Drives and carries one front wheel of a 7.2 kg robotic mower. Positions are along the axis, outward from the housing's face, in mm.

- Gearbox socket: 10 across with two flats 7.05 apart, from −22.5 to −12.4.
- Ball bearing, bore 12, inner ring 17.1 outside: −9 to −1.
- Needle bearing's inner ring, bore 12: −1 to 21.5. Its needles run from 3 to 15.
- Wheel hub: bore 12.1 with flats 10.3 apart, 21.5 to 30.5. Then a 2.5 washer and an M10 lock nut 11.4 high.
- The wheel's cover lies at 46.5.
- Torque: 4.5 N m peak, both ways.
- Radial load: 212 N at 35.5, which is three times the mower's weight on one wheel.
- Wet grass and fertiliser at the outer end.
- 100,000 a year.

One nut clamps the bearings' inner rings and the hub on this shaft, so it is a stepped round: turned from 303 stainless, which cuts freely and stands the wet, with the flats milled afterwards.

A 15 mm collar from −12 to −9 backs the ball bearing's inner ring. The 12 mm seat ends at 30, half a millimetre inside the hub, so the nut clamps hub and rings and not the shaft's own step. An 8 mm neck gives the M10 thread its run-out.

Torque goes through flats, 6.9 mm apart at the gearbox and 10.2 at the wheel. Counting only the 6.9 mm round between the inner flats, 4.5 N m gives 16 × 4500 / (π × 6.9³) = 70 MPa. Bending is highest over the needles: 212 × 26.5 = 5,620 N mm, or 33 MPa on the 12 mm round. The shaft ends at 45, clear of the cover.

CAD program (OpenSCAD, mm):

```openscad
// Wheel shaft.

$fn = 96;

BEARING_AT = -9;
HUB_AT = 21.5;
HUB_LONG = 9;
SHAFT_D = 12;
SHAFT_FLATS = 10.2;
SHAFT_END = 45;

SHAFT_DRIVE = 9.95;
SHAFT_DRIVE_FLATS = 6.9;
SHAFT_START = -22;
SHAFT_STEP = HUB_AT + HUB_LONG - 0.5;

eps = 0.01;

// (radius, z)
SHAFT = [
    [4.5, SHAFT_START],
    [SHAFT_DRIVE / 2, SHAFT_START + 0.5],
    [SHAFT_DRIVE / 2, BEARING_AT - 3],
    [7.5, BEARING_AT - 3],
    [7.5, BEARING_AT],
    [SHAFT_D / 2, BEARING_AT],
    [SHAFT_D / 2, SHAFT_STEP - 0.5],
    [5.5, SHAFT_STEP],
    [4, SHAFT_STEP],
    [4, SHAFT_STEP + 3],
    [5, SHAFT_STEP + 3],
    [5, SHAFT_END - 1],
    [4, SHAFT_END]
];

// across the flats, from, to
SHAFT_CUTS = [
    [SHAFT_DRIVE_FLATS, SHAFT_START - eps, BEARING_AT - 3],
    [SHAFT_FLATS, HUB_AT - 0.5, SHAFT_STEP + eps]
];

// A profile of (radius, z) revolved about the upright axis.
module turned(profile) {
    rotate_extrude()
        polygon(profile);
}

// The material to remove on both sides of a pair of flats.
module flats_cut(flats, z0, z1) {
    for (side = [1, -1])
        translate([side * (flats / 2 + 3), 0, (z0 + z1) / 2])
            cube([6, 14, z1 - z0], center = true);
}

difference() {
    turned(concat([[0, SHAFT_START]], SHAFT, [[0, SHAFT_END]]));
    for (c = SHAFT_CUTS)
        flats_cut(c[0], c[1], c[2]);
}
```
